Four of these, stacked no more than 6.5 mm high, form the off-centre mass that makes a cat ball roll; together they should weigh at least 8 g, with their centre of mass 8 mm or more from the turning axis. They ride on two 2.1 mm studs at radius 11.7 mm, 45 degrees to each side of the middle, and turn between a fixed core of radius 7.9 and a shell whose inside is 16.1 in radius at the lowest plate, with some clearance needed at both. That makes 800,000 pieces a year for a cheap indoor toy that may get damp.

At 800,000 a year in a cheap toy, mass should come from plain steel off a strip: DC01, pierced, blanked, tumbled and zinc plated against damp. One solid piece 6 mm thick could not be pierced with holes this small. At 1.5 mm, a 2.25 mm hole is easy.

The plate is a ring sector from radius 8.5 to 14.9, which leaves 0.6 mm to the core and just over 1 to the shell. It spans 150 degrees. Compared with a half ring, that keeps sin 75° = 97% of the turning moment with 83% of the steel.

One plate weighs 187 mm² x 1.5 x 0.00785 = 2.2 g, so four make 8.8 g, centred 8.9 mm off the axis.

The holes lie midway across the ring, with 2.1 mm of steel on each side, more than the thickness. They have 0.15 mm of play on the studs. The corners are rounded to 0.8 mm.

The model, in FreeCAD:

```python
"""Weight plate."""

import math
import FreeCAD as App
import Part
from FreeCAD import Vector

WEIGHT_R, WEIGHT_BORE_R, WEIGHT_ANGLE, WEIGHT_CORNER = 14.9, 8.5, 150, 0.8
PLATE_T = 1.5
STUD_R = 11.7
STUD_ANGLE = 45
STUD_HOLE_D = 2.25


def polar(r, angle):
    return Vector(r * math.cos(math.radians(angle)), r * math.sin(math.radians(angle)), 0)


STUDS = [polar(STUD_R, side * STUD_ANGLE) for side in (1, -1)]


def sector(r_in, r_out, angle):
    """The weight's sector in plan."""
    a = angle / 2
    return Part.Face(Part.Wire([
        Part.Arc(polar(r_out, -a), polar(r_out, 0), polar(r_out, a)).toShape(),
        Part.LineSegment(polar(r_out, a), polar(r_in, a)).toShape(),
        Part.Arc(polar(r_in, a), polar(r_in, 0), polar(r_in, -a)).toShape(),
        Part.LineSegment(polar(r_in, -a), polar(r_out, -a)).toShape(),
    ]))


plate = sector(WEIGHT_BORE_R, WEIGHT_R, WEIGHT_ANGLE).extrude(Vector(0, 0, PLATE_T))
corners = [e for e in plate.Edges if abs(e.CenterOfMass.z - PLATE_T / 2) < 1e-4]
plate = plate.makeFillet(WEIGHT_CORNER, corners)
for stud in STUDS:
    plate = plate.cut(Part.makeCylinder(STUD_HOLE_D / 2, PLATE_T + 2, stud - Vector(0, 0, 1)))

result = plate
Part.show(result)
```
